- Fixes one end of an indexer's cable sleeve to the machine's enclosure.
- Origin: lower left corner of the plate's face.
- Enclosure: two M6 screws, level, at (22, 20) and (68, 20), in a flat rim that ends at y = 40. They must stay reachable with the sleeve in place.
- Sleeve holder: a square tube lying flat on the plate, 45 mm wide and 54 mm long, from x = 6 to 60 and centred on y = 90. It has two M5 tapped holes at (16, 81) and (16, 99), through a 5 mm wall, and is screwed on from behind.
- Load: a 100 N push on the sleeve in any direction.
- Coolant mist. 400 a year.

A flat plate is enough, since both neighbours are flat. It measures 90 × 118 mm, which supports the whole 45 × 54 mm footprint of the sleeve holder and leaves 47 mm between that and the enclosure screws for a key.

The worst push is square to the plate, 70 mm above the M6 screws. Beside their holes 76.8 mm of width remains. At 8 mm thick the stress is 100 × 70 / (76.8 × 8² / 6) = 8.5 MPa, so the plate stays stiff when knocked.

Mild steel is laser cut, with the 6.6 and 5.5 mm holes drilled in a jig. Tumbling takes off the burrs, and blackening gives light protection from the mist. An M5 × 14 screw stands 1 mm into the sleeve's passage, which the loose sleeve allows.

The part in CadQuery (millimetres):

```python
"""Bulkhead."""

import cadquery as cq

CLEAR = {3: 3.4, 4: 4.5, 5: 5.5, 6: 6.6, 8: 9}


def grid(us, vs):
    return [(u, v) for u in us for v in vs]


BULKHEAD = (90, 118)
BULKHEAD_T = 8
SADDLE_X = 6
SADDLE_Y = 90
SADDLE_SCREWS = grid((10,), (-9, 9))

WALL_HOLES = grid((22, BULKHEAD[0] - 22), (20,))
SADDLE_HOLES = [(SADDLE_X + x, SADDLE_Y + y) for x, y in SADDLE_SCREWS]

result = (
    cq.Workplane("XY")
    .box(*BULKHEAD, BULKHEAD_T, centered=False)
    .edges("|Z")
    .fillet(1)
    .faces(">Z")
    .workplane(origin=(0, 0, 0))
    .pushPoints(WALL_HOLES)
    .hole(CLEAR[6])
    .faces(">Z")
    .workplane(origin=(0, 0, 0))
    .pushPoints(SADDLE_HOLES)
    .hole(CLEAR[5])
)
```
